The floor closes the bottom of a steel wall cabinet and carries the lower pins of its two doors. Datum: cabinet middle (x), front plane (y, backwards), underside (z).

- Fits between side walls 597 mm apart and a back wall at y = 298.5. In front it completes a flush frame, 22 wide, with the uprights.
- The doors' lower edges are at z = 25. Their 6 mm hinge pins come down at x = ±261, and a latch pin at x = 15.5, all at y = 9.5, to z = 15. The latch may sit 1 mm off sideways.
- The right door's closing edge, from x = -11 to 1.5, must stop with its back at about y = 17.5.
- Cable opening 112 × 70 at x = 0, y = 223. Six M4 screws pass at x = 0 and ±48, 45 before and behind its middle; 200 N pulls down there.
- Cord brush, cut-out 40 × 70, at x = 268, y = 240.
- 1,000 a year, painted, indoors.

The cabinet is welded from sheet, so the floor is 1.5 mm DC01, laser-cut, folded and coated with the rest.

The front edge turns up 22 mm and back 16 mm. This channel stiffens the edge that carries the doors and gives their pins room: they end 13.5 above the floor sheet. Its upper flange runs on over the uprights and boxes the corners, while the front face is mitred to them.

The hinge holes are 6.6 mm, which leaves play for 6 mm pins after painting. The latch gets a slot 9 long, so the door may sag 1.5 mm either way.

A tab 18 wide continues the flange and turns up 14 mm. It overlaps the door's edge by 11 mm. Its face lies at y = 17.8, which leaves 0.3 for paint.

The six screw holes are 5.5 mm and only clear the M4 screws. Threads in 1.5 mm sheet would be two turns long, so the pull has to be taken by a thicker frame welded outside.

The part in CadQuery (millimetres):

```python
"""Floor, drawn as the roof and mirrored; z = 0 is the cabinet's mid-height, so the underside is at z = -280."""

import cadquery as cq

SIDES = (-1, 1)
T, R = 1.5, 1.5  # thickness, inside bend radius
BEND = R + T  # outside bend radius
CORNER = 3
M5_HOLE = 5.5
W, H, D = 600, 560, 300
FRAME = 22
OPEN_X, OPEN_Z = W / 2 - FRAME, H / 2 - FRAME
STOP_W, STOP_H, STOP_PLAY = 18, 14, 0.3  # tab behind the right door, set back by the paint's thickness
LATCH_SLOT = 9  # length of the latches' holes, which take up the door's sag
GAP = 3
DOOR_D = 16
DOOR_W = OPEN_X - 1.5 * GAP
DOOR_X = (DOOR_W + GAP) / 2
PIN_HOLE = 6.6
PIN_IN = 14
PIN_Y = 9.5
PIN_X = DOOR_W / 2 - PIN_IN
ENTRY_Y, WINDOW_L, WINDOW_W = 223, 112, 70
GLAND_SCREWS = (48, 90, 3, 2)
RING_X = 268
EXIT_Y, EXIT_W, EXIT_L = 240, 40, 70


def front_corners():
    """The scrap at the frame's upper corners: a mitre, with square reliefs through the bends."""
    relief = cq.Workplane("XY").box(2 * BEND, 2 * BEND, 2 * BEND).translate((W / 2, 0, H / 2))
    return (
        cq.Workplane("XZ")
        .polyline([
            (OPEN_X, OPEN_Z),
            (OPEN_X, OPEN_Z + BEND),
            (OPEN_X + BEND, OPEN_Z + BEND),
            (W / 2 - BEND, H / 2 - BEND),
            (W / 2, H / 2 - BEND),
            (W / 2, OPEN_Z),
        ])
        .close()
        .extrude(-DOOR_D)
        .union(relief)
        .mirror("YZ", union=True)
    )


def make_stop():
    """The door stop, a tab bent down from the rail."""
    front, top = DOOR_D + T + STOP_PLAY, OPEN_Z + T
    return (
        cq.Workplane("YZ")
        .polyline([
            (PIN_Y, OPEN_Z),
            (front, OPEN_Z),
            (front, OPEN_Z - STOP_H),
            (front + T, OPEN_Z - STOP_H),
            (front + T, top),
            (PIN_Y, top),
        ])
        .close()
        .extrude(STOP_W / 2, both=True)
        .edges(cq.selectors.NearestToPointSelector((0, front, OPEN_Z)))
        .fillet(R)
        .edges("|X and >Y and >Z")
        .fillet(BEND)
        .edges("|Y and <Z")
        .fillet(CORNER)
    )


def make_roof():
    """The roof, with the frame's upper rail and the door stop."""
    roof = (
        cq.Workplane("YZ")
        .polyline([
            (D - T, H / 2),
            (0, H / 2),
            (0, OPEN_Z),
            (DOOR_D, OPEN_Z),
            (DOOR_D, OPEN_Z + T),
            (T, OPEN_Z + T),
            (T, H / 2 - T),
            (D - T, H / 2 - T),
        ])
        .close()
        .extrude(W / 2 - T, both=True)
        .edges("|X")
        .filter(lambda e: abs(e.Center().y - T) < 0.01)
        .fillet(R)
        .edges("|X and <Y")
        .fillet(BEND)
        .edges("|Z and >Y")
        .chamfer(R)
    )
    roof = roof.cut(front_corners()).union(make_stop())

    # the rail runs on over the stiles and boxes the corners
    rail = cq.Workplane("XY").box(W - 2 * T, DOOR_D - BEND, T)
    roof = roof.union(rail.translate((0, (DOOR_D + BEND) / 2, OPEN_Z + T / 2)))

    pins = (
        cq.Workplane("XY", origin=(0, 0, OPEN_Z))
        .pushPoints([(s * (DOOR_X + PIN_X), PIN_Y) for s in SIDES])
        .circle(PIN_HOLE / 2)
        .extrude(T)
    )
    latch = (
        cq.Workplane("XY", origin=(DOOR_X - PIN_X, PIN_Y, OPEN_Z))
        .slot2D(LATCH_SLOT, PIN_HOLE)
        .extrude(T)
    )
    windows = (
        cq.Workplane("XY", origin=(0, 0, H / 2 - T))
        .moveTo(0, ENTRY_Y)
        .rect(WINDOW_L, WINDOW_W)
        .moveTo(RING_X, EXIT_Y)
        .rect(EXIT_W, EXIT_L)
        .extrude(T)
        .edges("|Z")
        .fillet(CORNER)
    )
    screws = (
        cq.Workplane("XY", origin=(0, ENTRY_Y, H / 2 - T))
        .rarray(*GLAND_SCREWS)
        .circle(M5_HOLE / 2)
        .extrude(T)
    )
    return roof.cut(pins).cut(latch).cut(windows).cut(screws)


result = make_roof().mirror("XY")
```
